An electric motor inside a sealed, dry thruster needs a rear end shield to centre its shaft bearing. Take the rear face of the stator's stack as zero. The stack is 40 mm across, and its winding, 32 mm across, stands out 3 mm. The bearing, 5 x 13 x 4 mm, starts at 5 mm, and a 15 N spring pushes the shaft rearward against it. A flat plate and a ring gear follow at 11 mm. The ring gear is pressed into the thruster's housing; the rest slides into a 40.05 mm bore. Two M2 screws on a 36 mm circle run from the front of the motor through the stator into the ring gear, clamp the stack and take 0.12 N·m. The shop needs 100 a year.

The bearing must run true to the stator, so rim, skirt and bearing seat are turned in one chucking from 6061-T6. It stays bare, since the space is dry and the part helps to earth the motor.

A skirt reaches 5 mm forward to the stack. Its 37 mm bore clears the winding by 2.5 mm all round and leaves a 1.5 mm rim to press on the laminations. Behind it is a 6 mm disc.

The bearing pocket is 4 mm deep and 0.01 mm tight, and its floor takes the spring's push. A 10 mm hole through that floor keeps it off the bearing's inner ring. The two 2.2 mm screw holes pass through the disc and just notch the skirt's inside, so screws and skirt both fit within 40 mm.

CAD program (OpenSCAD, mm):

```openscad
// Rear shield. Z points rearward, and the rear face of the stator's stack lies at z = 78.

$fn = 180;

CLEAR = 2.2; // clearance hole for the M2 ties
BREAK = 0.3; // broken edge
TIE_PCD = 36;
TIE_ANGLE = 130;
SHIELD_T = 6;
SHIELD_BORE = 10;
SHIELD_SKIRT = 37;
REAR_SHIELD_AT = 83;
STATOR_D = 40;
STACK_END = 78;
MOTOR_BEARING = [5, 13, 4]; // bore, outer diameter, width
BEARING_PRESS = 0.01;
eps = 0.1;

// The half section of an end shield whose bearing pocket opens at mouth; its skirt reaches over the winding to the stator's stack at rim.
module shield_section(mouth, seat, depth, rim, bore) {
    back = mouth + SHIELD_T;
    floor_z = mouth + depth;
    polygon([
        [seat / 2, mouth + BREAK],
        [seat / 2 + BREAK, mouth],
        [SHIELD_SKIRT / 2, mouth],
        [SHIELD_SKIRT / 2, rim],
        [STATOR_D / 2 - BREAK, rim],
        [STATOR_D / 2, rim + BREAK],
        [STATOR_D / 2, back - BREAK],
        [STATOR_D / 2 - BREAK, back],
        [bore / 2, back],
        [bore / 2, floor_z],
        [seat / 2, floor_z]
    ]);
}

module tie_holes() {
    for (turn = [0, 180])
        rotate([0, 0, TIE_ANGLE + turn])
            translate([TIE_PCD / 2, 0, STACK_END - eps])
                cylinder(d = CLEAR, h = REAR_SHIELD_AT + SHIELD_T - STACK_END + 2 * eps);
}

difference() {
    rotate_extrude()
        shield_section(REAR_SHIELD_AT, MOTOR_BEARING[1] - BEARING_PRESS, MOTOR_BEARING[2], STACK_END, SHIELD_BORE);
    tie_holes();
}
```
